The visible corner tip of a pyramid puzzle is turned by finger, must stay on under a 30 N pull or sideways push, and must still come off by hand and go back on, because the screw that sets the puzzle's tightness lies beneath it. Along the tip's axis from the puzzle's middle, it sits on a 2 mm thick triangular flange centred at 35.1 mm, whose flats are 8.4 mm off the axis there and bevelled both ways, the upper bevel parallel to the outer faces, with corners cut at 15 mm; a tube on the flange has a 6.2 mm bore and ends at 44 mm, and the screw head inside reaches 39.4 mm. The three outer faces lie 21.1 mm from the middle, normals 70.5° from the axis, and take 24.2 mm stickers; the piece below ends at 33.9 mm. Production is 1.2 million a year, for indoor use by children from six.

A hollow ABS pyramid with 1.5 mm walls is stiff enough to hold and soft enough at its rim to snap. Its inside faces lie on the flange's upper bevel, so turning the cap turns the flange.

Three ledges, 13 mm long and only 0.25 mm deep, hook under the lower bevel. That is shallow enough to strip off the mould core without slides. I estimate a pull of about 50 N to take the cap off, which is to be tested.

A 5.9 mm peg enters the tube by 3 mm and steadies the cap against sideways pushes. It stops 1.6 mm above the screw head. A 3.4 mm hole up the peg keeps the apex from becoming a thick lump that sinks.

The ridges are rounded to 2 mm for the fingers and the rim to 1.2 mm. The mould parts where the rim's round is widest. The rim starts at 34.1 mm, 0.2 mm above the piece below.

The model, in CadQuery:

```python
"""Tip cap."""

from math import cos, radians, sin, sqrt, tan
import cadquery as cq

EDGE = 100
INRADIUS = EDGE / sqrt(24)
FACE = INRADIUS + 0.7  # the faces stand out, so that the round ridges leave the stickers room
TIP_CUT = INRADIUS * 5 / 3
GAP = 0.2  # across a cut
TIP_FLOOR = TIP_CUT + GAP / 2
RIDGE, ROUND = 2, 1.2  # radii of the three ridges, and of the rim
WALL = 1.5
INNER_R = 0.6
DRAFT = 0.5
BUSH_BOTTOM = 28
BUSH_TOP = 44
FLANGE_T, FLANGE_CORNER, PEG_D, PEG_L, PEG_BORE = 2, 15, 5.9, 3, 3.4
LEDGE, LEDGE_L = 0.25, 13  # the tip cap snaps over the flange; about 50 N pulls it off, so that the screw can be set
FLANGE_Z = TIP_FLOOR + FLANGE_T / 2  # where the flange is widest
FLANGE_R = (3 * (FACE - WALL) - FLANGE_Z) / sqrt(8)


def pyramid(face, bottom):
    """The tip of a tetrahedron, from bottom up; face is the distance of its faces from the middle."""
    r = (3 * face - bottom) / sqrt(2)
    a, b, c = [cq.Vector(r * cos(radians(t)), r * sin(radians(t)), bottom) for t in (0, 120, 240)]
    tip = cq.Vector(0, 0, 3 * face)
    faces = [
        cq.Face.makeFromWires(cq.Wire.makePolygon(points, close=True))
        for points in ([a, c, b], [a, b, tip], [b, c, tip], [c, a, tip])
    ]
    return cq.Workplane(obj=cq.Solid.makeSolid(cq.Shell.makeShell(faces)))


def post(d, start, end, draft=DRAFT):
    """A drafted post along z, d across at its start; a negative draft makes it thicker toward its end."""
    length = end - start
    cone = cq.Solid.makeCone(d / 2, d / 2 - length * tan(radians(draft)), length, pnt=cq.Vector(0, 0, start))
    return cq.Workplane(obj=cone)


def tip_hollow():
    return pyramid(FACE - WALL, BUSH_BOTTOM).edges().fillet(INNER_R)


def flange():
    """Its upper bevel lies in the tip cap and is turned by it; the cap's ledges hook under its lower bevel."""
    plate = (
        cq.Workplane("XY", origin=(0, 0, FLANGE_Z))
        .polygon(3, 4 * FLANGE_CORNER)
        .extrude(FLANGE_T / 2, both=True)
        .rotate((0, 0, 0), (0, 0, 1), 180)
    )
    bevels = pyramid(FACE - WALL, FLANGE_Z).mirror("XY", (0, 0, FLANGE_Z), union=True)
    return plate.intersect(bevels)


ledges = (
    cq.Workplane("XY", origin=(0, 0, FLANGE_Z))
    .polarArray(FLANGE_R - LEDGE + WALL / 2, 60, 360, 3)
    .rect(WALL, LEDGE_L)
    .extrude(-FLANGE_T)
    .cut(flange())
)
hollow = (
    tip_hollow()
    .cut(ledges)
    .cut(post(PEG_D, BUSH_TOP - PEG_L, 3 * FACE, draft=-DRAFT))  # the peg steadies the cap in the bush
)
cap = (
    pyramid(FACE, TIP_FLOOR)
    .edges("not <Z").fillet(RIDGE)
    .faces("<Z").edges().fillet(ROUND)
    .cut(hollow)
    .cut(post(PEG_BORE, BUSH_TOP - PEG_L, 3 * FACE).intersect(tip_hollow()))
)

result = cap
```
